In a robot joint, the motor shaft's front bearing (25 x 37 x 7 mm) and a 25 x 32 x 4 mm grease seal need a seat that lines the shaft up with a strain wave gear. The datum is the front face of the motor's carrier, which has an 86 mm bore 3 mm deep; the gear's fixed flexspline lies 3 mm ahead of it, with a 94 mm pilot bore and a thin diaphragm 5.5 mm ahead, and twelve M4 screws on a 102 mm circle with a 3 mm dowel clamp the stack inside a 110 mm housing bore. The bearing starts 2 mm behind the datum and takes up to 400 N forwards, the windings end 4 mm behind it, and the wave generator begins 19.5 mm ahead, inside a 62 mm cup.

The wave generator runs true only if the shaft is centred on the flexspline itself. So I turn the 94 mm register and the 37 mm bearing seat in one piece of 6061, with the bearing held to 0.025 mm.

At the back a short spigot, 0.05 mm over size, is pressed into the carrier's 86 mm bore. It stops 1.5 mm short of the windings. The 3 mm rim between carrier and gear is clamped by the screws, and it is at least 0.4 mm smaller than the housing bore, so the housing cannot pull the plate off centre.

The register ends 0.5 mm before the diaphragm, which must stay free to flex. In the middle a 44 mm boss reaches forward into the cup and holds the seal, with a thin lip in front of it. The bearing's 400 N goes into a solid shoulder round the seal's seat.

CAD program (build123d, mm):

```python
"""Large bearing plate. The front face of the motor's carrier, called cartridge below, lies at z = 39; forward is +z."""

from math import acos, copysign, cos, radians, sin, tan
from build123d import *

SEAM_PLAY = 0.02
RELIEF = 0.2
PRESS = 0.026
SHEET, BOARD, SLIDE_RING, TUBE_COLLAR = 1.52, 1.6, 0.5, 1.5
TONGUE_BEND = 1.6
TONGUE_NECK = 3
SHIM = 0.5
END_FLOAT = 0.2
WINDING_GAP = 1
ENCODER_RING = 4
AIR_GAP = 0.5
RING_ROOM = 0.5
TAIL_WIDTH = 4
BOARD_GAP = 3
EAR = 2.8
PIN_PLAY = 0.1
CLEARANCE = {2.5: 2.9, 3: 3.4, 4: 4.5, 6: 6.6, 8: 9}


class Large:
    """Base, shoulder and elbow joint. z runs along the motor toward the output, x along the branch."""
    name = "Large"
    r, front, side, band = 60, 70, 70, 7.5
    cut, slope = -20, 42
    cap_r, cap_end, cap_edge, cap_fullness = 54, -65, 21, 3
    cap_screw_z = 15
    collar_r, collar_length, socket_r, throat_r, floor = 56.5, 10, 52.5, 46, 5
    screw, seam_screws, seam_screw_length = 3, 16, 10
    shoulder, ring_back = 35, 24
    gear_size, ratio, gear_r, gear_back, hat, gear_seat, gear_top, gear_face = 25, 121, 55, 42, 3.5, 63, 64, 73
    race_r, spline_r, cup_r, cam_width = 43.5, 42.5, 31.5, 13
    gear_screw, gear_screws, gear_circle_r, gear_screw_length, gear_pin, gear_pin_length = 4, 12, 51, 40, 3, 12
    flange_top, flange_seat, flange_circle_r, flange_screws, flange_screw_length = 82, 77.5, 38.5, 16, 20
    o_ring, cord, groove_width, groove_depth = 66, 1.5, 2.381, 1.18
    nose_r, hub_press, side_pillar = 11, 0.022, 10
    washer_width, washer_solid, washer_fitted, washer_free, preload = 3, 0.9, 2, 4.2, 220  # more newtons than the wave generator's 175 of thrust at peak torque
    plate_back, plate_boss_r, seal_r, seal_width = 39, 22, 16, 4
    barrel_r, barrel_back, lead_r, lead_hole, leg, end_wall = 46, 0, 37, 8, 16, 3
    stator_r, stator_back, stator_front, gap_r, winding = 42.5, 11, 35, 27.5, 3.5
    bearing, shaft_r, inner_ring_r, bearing_r, bearing_width = 6805, 12.5, 14.4, 18.5, 7
    rear_bearing, front_bearing, rotor_seat_r, shaft_bore_r, tube_r, tube_bore_r = 3.5, 37, 17, 10, 9.5, 7.5
    brake_r, brake_back, brake_circle_r, brake_screw_length = 32, -13.5, 28, 16
    encoder_r, tail_bearing, tail_r, tail_bearing_r = 19, 6703, 8.5, 11.5
    pillar_r, pillar_flats, plate_pillar, cap_pillar = 39.5, 5.5, 12, 18
    board_r, board_hole_r, board_flat, notch_r = 45, 8, 36, 40
    bus_amps, brake_watts, plate_hub_r, mouth, tie_r = 15, 6, 10, 3, 30
    watts, motor_torque, brake_torque, rated, peak = 570, 1.5, 1.5, 120, 217
    grams = dict(stator=440, rotor=175, brake=240, hub=40, flexspline=130, outer=490, inner=330, spline=170, cam=190, ring=24)


class Small:
    """The three wrist joints, laid out like the large one."""
    name = "Small"
    r, front, side, band = 40, 57, 47, 6.5
    cut, slope = -4, 44.5
    cap_r, cap_end, cap_edge, cap_fullness = 37, -47, 20, 2.7
    cap_screw_z = 20
    collar_r, collar_length, socket_r, throat_r, floor = 37, 8, 34, 27.5, 4
    screw, seam_screws, seam_screw_length = 2.5, 12, 8
    shoulder, ring_back = 36, 28
    gear_size, ratio, gear_r, gear_back, hat, gear_seat, gear_top, gear_face = 14, 101, 35, 41, 3, 52, 55, 61
    race_r, spline_r, cup_r, cam_width = 25.5, 25, 18, 8
    gear_screw, gear_screws, gear_circle_r, gear_screw_length, gear_pin, gear_pin_length = 3, 8, 32, 25, 2.5, 10
    flange_top, flange_seat, flange_circle_r, flange_screws, flange_screw_length = 68, 64.5, 22, 8, 16
    o_ring, cord, groove_width, groove_depth = 37, 0.8, 1.191, 0.63
    nose_r, hub_press, side_pillar = 7.5, 0.019, 8
    washer_width, washer_solid, washer_fitted, washer_free, preload = 2.5, 0.35, 1.4, 2.7, 80  # against 52 N of thrust
    plate_back, plate_boss_r, seal_r, seal_width = 39, 15.5, 11.5, 3
    barrel_r, barrel_back, lead_r, lead_hole, leg, end_wall = 28.5, 10, 21, 5, 8, 2.4
    stator_r, stator_back, stator_front, gap_r, winding = 25, 18, 35, 15.5, 2.5
    bearing, shaft_r, inner_ring_r, bearing_r, bearing_width = 6803, 8.5, 9.95, 13, 5
    rear_bearing, front_bearing, rotor_seat_r, shaft_bore_r, tube_r, tube_bore_r = 13, 37, 11, 6.5, 6, 5
    brake_r, brake_back, brake_circle_r, brake_screw_length = 21, -2, 17.5, 14
    encoder_r, tail_bearing, tail_r, tail_bearing_r = 13, 6701, 6, 9
    pillar_r, pillar_flats, plate_pillar, cap_pillar = 24.5, 4.5, 12, 14
    board_r, board_hole_r, board_flat, notch_r = 32, 5, 24, 29.5
    bus_amps, brake_watts, plate_hub_r, mouth, tie_r = 6.3, 5, 7.5, 2.5, 21
    watts, motor_torque, brake_torque, rated, peak = 100, 0.32, 0.4, 14, 36
    grams = dict(stator=115, rotor=32, brake=95, hub=15, flexspline=40, outer=140, inner=80, spline=40, cam=45, ring=11)


for size in (Large, Small):
    size.band_back = size.front + SLIDE_RING
    size.next_face = size.band_back + size.band
    size.offset = size.next_face + size.side
    size.seam_z = (size.front + size.next_face) / 2
    size.collar_end = size.next_face - size.collar_length
    size.lip_r, size.lip_floor = size.collar_r + 0.5, size.collar_end - 0.5
    size.spigot_r = size.socket_r - SEAM_PLAY
    size.skirt = size.gear_face - 4
    size.nose_seat_r, size.nose_floor, size.flange_hub = size.nose_r + 3, size.gear_face + size.seal_width, size.flange_top + size.seal_width
    size.groove_r = (size.o_ring + size.cord) / 2
    size.shim_back = size.rear_bearing - SHIM
    size.shaft_stop, size.washer_seat = size.shim_back - END_FLOAT, size.shim_back - size.washer_fitted
    size.washer_seat_r, size.washer_throat_r = size.bearing_r - 1, size.bearing_r - 3
    size.stack_back, size.stack_front, size.motor_floor = size.stator_back + size.winding, size.stator_front - size.winding, size.stator_back - WINDING_GAP
    size.tube_end = size.flange_hub + TUBE_COLLAR
    size.pin_r, size.link_bore_r = size.socket_r - 2.8, size.socket_r - 7
    size.register_r, size.register_top = size.gear_circle_r - size.gear_screw, size.gear_back + size.hat - 1.5
    size.plate_seat_r, size.gear_pin_back = size.stator_r + 0.5, size.shoulder - 3
    size.side_pad = size.barrel_r + size.side_pillar
    size.hub_r = size.shaft_r - 0.5
    size.cam_front = size.gear_face - 1.5
    size.cam_back = size.cam_front - size.cam_width
    size.motor_ring = size.brake_back - RING_ROOM - ENCODER_RING
    size.reader = size.motor_ring - AIR_GAP - BOARD
    size.output_ring = size.reader - AIR_GAP - ENCODER_RING
    size.end_plate = size.output_ring - RING_ROOM
    size.end_boss_r, size.end_boss, size.ear_r = size.tail_bearing_r + 1.5, size.end_plate - TAIL_WIDTH - 0.8, size.pillar_r + size.screw + 1
    size.board_z = size.end_plate - size.end_wall - BOARD_GAP
    size.leg_end = size.board_z + EAR
    size.board_top = size.board_z - BOARD
    size.cable_plate = size.board_top - size.plate_pillar - SHEET
    size.anchor = size.cable_plate - TONGUE_BEND - TONGUE_NECK / 2
    size.cap_seat = size.board_top - size.cap_pillar
DOWN = (Align.CENTER, Align.CENTER, Align.MAX)


def path(corners):
    """Corners (u, v), (u, v, chamfer) or (u, v, -radius) as points (u, v, radius of the arc that ends there)."""
    points = []
    for k, (u, v, *edge) in enumerate(corners):
        if not edge:
            points.append((u, v, 0))
            continue
        corner = Vector(u, v)
        back, on = ((Vector(*corners[i % len(corners)][:2]) - corner).normalized() for i in (k - 1, k + 1))
        run = edge[0] if edge[0] > 0 else -edge[0] / tan(acos(back.dot(on)) / 2)
        a, b = corner + back * run, corner + on * run
        points += [(a.X, a.Y, 0), (b.X, b.Y, 0 if edge[0] > 0 else copysign(edge[0], on.cross(back).Z))]
    return points


def sketch(corners, plane=Plane.XZ):
    points = path(corners)
    with BuildSketch(plane) as section:
        with BuildLine():
            for a, b in zip(points, points[1:] + points[:1]):
                RadiusArc(a[:2], b[:2], -b[2]) if b[2] else Line(a[:2], b[:2])
        make_face()
    return section.sketch


def turned(outside, inside):
    return sketch(outside + inside[::-1])


def polar(r, angle):
    return r * cos(radians(angle)), r * sin(radians(angle))


def spaced(count):
    return [(k + 0.5) * 360 / count for k in range(count)]


def axial(r, angles, z, turn=Location()):
    return [Pos(*polar(r, a), z) * turn for a in angles]


def holes(places, d, depth):
    with Locations(*places):
        Cylinder(d / 2, depth, align=DOWN, mode=Mode.SUBTRACT)


def gear_holes(s, z, depth, pin_fit):
    """The reducer screws' holes, and that of the dowel which clocks housing, cartridge, bearing plate and reducer."""
    holes(axial(s.gear_circle_r, spaced(s.gear_screws), z), CLEARANCE[s.gear_screw], depth)
    holes(axial(s.gear_circle_r, [0], z), s.gear_pin + pin_fit, depth)


def bearing_plate_profile(s):
    """Its spigot is pressed into the cartridge; its register enters the flexspline's pilot bore and centres the wave generator."""
    seat, spigot, rim = s.front_bearing + s.bearing_width, s.plate_seat_r + PRESS, s.gear_r - RELIEF
    lip, back = seat + 1 + s.seal_width, s.front_bearing - 0.5
    outside = [(spigot, back, 0.3), (spigot, s.plate_back), (rim, s.plate_back, 0.3), (rim, s.gear_back), (s.register_r, s.gear_back),
               (s.register_r, s.register_top, 0.3), (s.plate_boss_r, s.register_top), (s.plate_boss_r, lip + 1, 0.5)]
    inside = [(s.bearing_r, back, 0.4), (s.bearing_r, seat), (s.seal_r, seat, 0.3), (s.seal_r, lip), (s.shaft_r + 1, lip), (s.shaft_r + 1, lip + 1)]
    return outside, inside


s = Large

with BuildPart() as plate:
    revolve(turned(*bearing_plate_profile(s)), Axis.Z)
    gear_holes(s, s.gear_back, s.gear_back - s.plate_back, 2 * PIN_PLAY)

result = plate.part
```
